A micro servo lifts a small fork by means of this arm. Datum: the servo's axis.

At the servo end the arm lies flat on a single-arm plastic horn. The horn has 2.2 mm holes at 9 and 15 mm from the axis, and the head of its own M2 centre screw, 4 mm across, stands up on the axis. At the far end is a steel rod, 3 mm in diameter, parallel to the axis and 36 mm from it.

Other links already guide that rod on its 36 mm circle through 114 degrees. The arm must raise and lower it without fighting them when sizes differ by a few tenths. The servo's peak torque is 0.08 N m, which is 2.2 N at the rod. A knock on the fork can put 20 N there.

Quantity 3,000 a year, for dry indoor use.

The rod already has its guides, so a round hole at 36 mm would be one guide too many. The arm has a slot instead, 3.8 long and 3.2 wide. Along the arm the rod has 0.8 of freedom; in the lifting direction it has only 0.2.

The knock sets the strength. At the outer horn screw, 20 × 21 = 420 N mm on an 8.5 x 3 section less the 2.2 hole gives about 12 MPa, which laser-cut 3 mm acrylic takes.

The body is a plain strip with round ends, 8.5 wide, which leaves 2.3 or more of material round the slot. A 4.2 hole drops over the head of the horn's centre screw and centres the arm on the axis. Two 2.2 holes take M2 screws, which pass through the horn into nuts behind it, so the torque goes through the screws and not through the pilot.

The model, in FreeCAD:

```python
"""Servo arm."""

import FreeCAD as App
import Part
from FreeCAD import Vector

T = 3                       # thickness of the arm
PLAY = 0.2                  # of the rod in its slot, across the arm
M2_HOLE = 2.2
LINK_L = 36
LINK_W = 7.5
ARM_SLOT = 3.8              # the servo arm only lifts the rod; the links guide it
ROD_D = 3
HORN_HOLES = (9, 15)


def slot(x1, x2, width):
    """Slot along x with its end arcs centred on x1 and x2, as thick as the arm."""
    r = width / 2
    edges = [
        Part.LineSegment(Vector(x1, -r, 0), Vector(x2, -r, 0)).toShape(),
        Part.Arc(Vector(x2, -r, 0), Vector(x2 + r, 0, 0), Vector(x2, r, 0)).toShape(),
        Part.LineSegment(Vector(x2, r, 0), Vector(x1, r, 0)).toShape(),
        Part.Arc(Vector(x1, r, 0), Vector(x1 - r, 0, 0), Vector(x1, -r, 0)).toShape(),
    ]
    return Part.Face(Part.Wire(edges)).extrude(Vector(0, 0, T))


arm = slot(0, LINK_L, LINK_W + 1)
holes = [Part.makeCylinder(2.1, T)]  # pilots on the head of the horn screw
holes += [Part.makeCylinder(M2_HOLE / 2, T, Vector(r, 0, 0)) for r in HORN_HOLES]
half = (ARM_SLOT - ROD_D - PLAY) / 2
holes.append(slot(LINK_L - half, LINK_L + half, ROD_D + PLAY))

result = arm.cut(holes)
Part.show(result)
```
